Each fork tip of a driverless pallet truck hides a light sensor that looks ahead for obstacles. Please design what holds it; we need 400 a year.

Take the sensor's axis as datum. The sensor is M12 × 1, threaded over 45 mm, weighs 25 g, and has one thin lock nut, 18 across flats. It looks out through a 12.5 mm hole in the tip's rim. The flat steel plate above has its underside 12 mm over the axis and can be welded to. At this place the rim leaves 68 mm of width inside, and its lower edge is 11.5 mm below the axis; stay above that edge. The sensor must slide along its axis for setting, and stay put through knocks against pallets.

The load is a 25 g sensor and some knocks, so a small upright plate is enough. It is laser-cut from 5 mm S235 and welded by its straight upper edge to the plate above.

The sensor screws into the tab itself: an M12 × 1 thread through 5 mm has five turns. Screwing moves the sensor along its axis, and the single lock nut then fixes it. A plain hole would need a second nut. The nut's corners pass 1.6 under the plate above, where a weld bead would keep it from seating: weld the tab along one face only, and put the nut on the other.

The thread's centre lies 12 mm below the welded edge, which puts it in line with the hole in the rim. The tab is 36 wide, which leaves 12 mm of steel on each side of the thread and 16 to the rim for a torch. It ends 11 below the axis, 0.5 above the rim's edge, with its lower corners rounded to 3.

The part in FreeCAD (millimetres):

```python
"""Sensor tab. The sensor's axis is z, and y points up to the welded edge; FORK_TOP and TIP_SENSOR_Z are heights over the floor."""

import FreeCAD as App
import Part
from FreeCAD import Vector

TAB_T = 5
FORK_TOP = 100
FORK_T = 5  # thickness of the plate above the tab
FORK_UNDER = FORK_TOP - FORK_T
TIP_SENSOR_Z = 83

part = Part.makeBox(36, FORK_UNDER - TIP_SENSOR_Z + 11, TAB_T, Vector(-18, -11, 0))
corners = [e for e in part.Edges if e.BoundBox.ZLength > TAB_T / 2 and e.CenterOfMass.y < 0]
part = part.makeFillet(3, corners)
part = part.cut(Part.makeCylinder(12 / 2, TAB_T))

result = part
Part.show(result)
```
